A transfer cart has a wheel bay at each corner, and this piece closes the bay's top between the wheel and the end of the cart. Measure x from the cart's middle and y from the wheel axle towards the end.

- Joins the end wall: inner face at y = 336, its side leg at x = 601.5, inner corner radius 42. The leg stops at y = 115, at the wheel opening.
- Joins a 15 mm top plate whose edge is at x = 365 and whose underside is level with this piece's upper face.
- The 445 mm wheel rises until its axle is 214 below that face, and must not touch.
- The wheel module's bracket, 30 mm thick, is bolted against the top plate's underside. Its edge is at x = 354.5, beside this piece, and must not touch either.
- Carries a person's foot, 1 kN.
- Needed at all four corners, left and right: 80 a year. Indoor use, painted with the chassis.

Nothing here needs a bend, so it is a flat laser-cut blank of 8 mm S355, 244.5 x 221. One corner is rounded to R42 to follow the end wall. Because the plate is flat, the same blank turned over fits the opposite hand, and one drawing serves all four corners.

The inner edge is at x = 357, so it runs 8 mm under the top plate. That lap gives the fillet along the top plate's edge a flat to lie on. It can't be much wider, as the module's bracket is only 2.5 mm away. The wheel-side edge stops at y = 115, flush with the wall's leg. With the wheel at its highest, the fender's lower edge is 236 from the axle, which leaves 13 mm to the rim.

A 1 kN foot at mid-span of the free edge, shared by a 100 mm strip, gives 1000 x 236/4 over 1067 mm³, about 55 MPa.

The model, in build123d:

```python
"""Corner fender. x and y are measured from the cart's middle, so the wheel axle is at y = 875; z = 0 is the underside."""

from build123d import *

LENGTH, WIDTH = 2438, 1219
END, SIDE = LENGTH / 2, WIDTH / 2
AXLE_Y = 875
PLATE = 8
CORNER_R = 50
INSIDE = SIDE - PLATE
ARCH_GAP = 115
FENDER_FROM = 357


def panel(x0, x1, y0, y1, r=0, mode=Mode.ADD):
    with Locations(((x0 + x1) / 2, (y0 + y1) / 2)):
        RectangleRounded(x1 - x0, y1 - y0, r, mode=mode) if r else Rectangle(x1 - x0, y1 - y0, mode=mode)


with BuildPart() as fender:
    with BuildSketch() as plan:
        panel(FENDER_FROM, INSIDE, AXLE_Y + ARCH_GAP, END - PLATE)
        fillet(plan.vertices().group_by(Axis.X)[-1].sort_by(Axis.Y)[-1], CORNER_R - PLATE)
    extrude(amount=PLATE)

result = fender.part
```
